- Closes the top of a ceiling robot's base, so that dirt from the ceiling side cannot fall on the cables and belt inside.
- Datum: centre of the base's mounting face, mm.
- The base has a round pocket, 184.4 across and 3 deep, round an opening of 158.
- Four M3 tapped holes in the pocket's floor, on a 174 circle at 0°, 90°, 180° and 270°.
- The mounting face is bolted flat against a ceiling plate, so the lid and its fasteners must not hold the base off it.
- No load once mounted; before that it must stand handling.
- Indoor air; 400 pieces each year.

A flat disc is enough here, and laser cutting needs no tooling at 400 a year. Mild steel S235, 2.5 mm thick, stays flat over the 158 mm opening when handled. A thinner sheet would leave less metal under the screw heads. But 3 mm in a pocket 3 deep would leave no room for the sheet's tolerance, about 0.2 mm, or for the paint against rust, about 0.1 mm on the two faces together: the lid could stand 0.3 mm proud and hold the base off the ceiling plate. At 2.5 mm, with both added, it still lies 0.2 mm below the mounting face.

The diameter is 184 mm, which gives 0.2 mm of play all round.

The ceiling plate leaves no height for screw heads, so the four 3.4 mm holes are countersunk to 6.9 mm. The cone is 1.75 mm deep, with 0.75 mm of straight hole below it. The holes and their countersinks are drilled after cutting, in a jig.

The part in build123d (millimetres):

```python
"""Base lid. Origin at the centre of its underside, 3 mm below the base's mounting face; +z points to the ceiling."""

import math
from collections import namedtuple
from build123d import *

STOCK = 2
PITCH = {3: 0.5, 4: 0.7, 5: 0.8, 6: 1, 10: 1.5, 12: 1}
CLEAR = {3: 3.4, 4: 4.5, 5: 5.5}
LID_D, LID_T = 184, 2.5  # lid in the mounting face, whose pocket is 3 deep: room for the sheet's tolerance and paint


def polar(r, degrees):
    return r * math.cos(math.radians(degrees)), r * math.sin(math.radians(degrees))


def shifted(plane, x=0, y=0, z=0):
    return Plane(plane.from_local_coords((x, y, z)), plane.x_dir, plane.z_dir)


def circle(plane, pcd, count, start=None):
    return [shifted(plane, *polar(pcd / 2, (180 / count if start is None else start) + 360 * k / count)) for k in range(count)]


def rounded(corners):
    """Each of the corners (a, b) or (a, b, radius) of a loop as its point, or as three points of its arc."""
    runs = []
    for before, here, after in zip([corners[-1], *corners], corners, [*corners[1:], corners[0]]):
        p, r = Vector(*here[:2]), here[2] if len(here) > 2 else 0
        u, v = (Vector(*before[:2]) - p).normalized(), (Vector(*after[:2]) - p).normalized()
        half = math.acos(u.dot(v)) / 2
        runs.append([p + u * (r / math.tan(half)), p + (u + v).normalized() * (r / math.sin(half) - r), p + v * (r / math.tan(half))] if r else [p])
    return runs


def outline(corners, place):
    """A closed wire through corners; place(a, b) gives each point in space."""
    runs = [[place(q.X, q.Y) for q in run] for run in rounded(corners)]
    edges = []
    for run, following in zip(runs, [*runs[1:], runs[0]]):
        if len(run) == 3:
            edges.append(Edge.make_three_point_arc(*run))
        if (run[-1] - following[0]).length > 1e-5:
            edges.append(Edge.make_line(run[-1], following[0]))
    return Wire(edges)


def on(plane, z=0):
    return lambda a, b: plane.from_local_coords((a, b, z))


def oblong(a0, a1, b0, b1, r=0):
    return [(a0, b0, r), (a1, b0, r), (a1, b1, r), (a0, b1, r)]


def rod(plane, d, z0, z1, d1=None):
    base = shifted(plane, z=z0)
    return Solid.make_cone(d / 2, d1 / 2, z1 - z0, base) if d1 else Solid.make_cylinder(d / 2, z1 - z0, base)


def spun(plane, corners):
    """Corners (r, height) revolved about the plane's normal."""
    return Solid.revolve(Face(outline(corners, lambda r, h: plane.from_local_coords((r, 0, h)))), 360, Axis(plane.origin, plane.z_dir))


def less(first, *others):
    return Compound(first.cut(*others).solids())


def sketch(corners, plane=Plane.XY):
    return Face(outline(corners, on(plane)))


Seat = namedtuple("Seat", "spot d high cored stock fit", defaults=(0, STOCK, False))  # round, with its floor on the spot; cored: the hole that is there, or, if negative, a spigot that stays; fit: where its lead-in lies
Flat = namedtuple("Flat", "spot w h high r stock", defaults=(10, STOCK))
Spots = namedtuple("Spots", "spots d high")  # spot faces and counterbores, with their floor on the spots
Drilled = namedtuple("Drilled", "spots d depth reamed sink", defaults=(False, 0))


def tap_drill(holes):
    """Diameter and depth of the drilled hole, and how deep the tap goes."""
    pitch = PITCH[holes.d]
    full = holes.depth + 2 * pitch * holes.through
    return round(holes.d - pitch + 0.01, 1), full + (1.5 if holes.through else 3) * pitch, full


def machine(features):
    """Cuts the features from the part that is being built."""
    for f in features:
        if isinstance(f, Seat):
            tools = [rod(f.spot, f.d, 0, f.high)]
            if f.cored < 0:
                tools = [less(tools[0], rod(f.spot, -f.cored, -1, f.high + 1))]
            if f.fit:
                tools = [spun(f.spot, [(0, 0), (f.d / 2, 0), (f.d / 2, f.fit - 0.5), (f.d / 2 + 0.5, f.fit), (f.d / 2 + 0.5, f.high), (0, f.high)])]
        elif isinstance(f, Flat):
            tools = [Solid.extrude(sketch(oblong(-f.w / 2, f.w / 2, -f.h / 2, f.h / 2, f.r), f.spot), f.spot.z_dir * f.high)]
        elif isinstance(f, Spots):
            tools = [rod(s, f.d, 0, f.high) for s in f.spots]
        elif isinstance(f, Drilled):
            mouth = [(f.d / 2, (f.d - f.sink) / 2), (f.sink / 2, 0), (f.sink / 2, 1)] if f.sink else [(f.d / 2, 1)]
            tools = [spun(s, [(0, -f.depth), (f.d / 2, -f.depth), *mouth, (0, 1)]) for s in f.spots]
        else:
            core, deep, full = tap_drill(f)
            tools = [spun(s, [(0, -deep), (core / 2, -deep), (core / 2, -full), (f.d / 2, -full), (f.d / 2, 1), (0, 1)]) for s in f.spots]
        add(tools, mode=Mode.SUBTRACT, clean=False)


LID_SPOTS = circle(Plane.XY, LID_D - 10, 4, 0)


def lid_blank():
    with BuildSketch() as blank:
        Circle(LID_D / 2)
    return blank.sketch


LID_CUTS = [Drilled([shifted(s, z=LID_T) for s in LID_SPOTS], CLEAR[3], LID_T + 0.5, False, 6.9)]
blank = lid_blank()
thickness = LID_T
features = LID_CUTS

with BuildPart() as part:
    extrude(blank, thickness, dir=(0, 0, 1))
    machine(features)

result = part.part
```
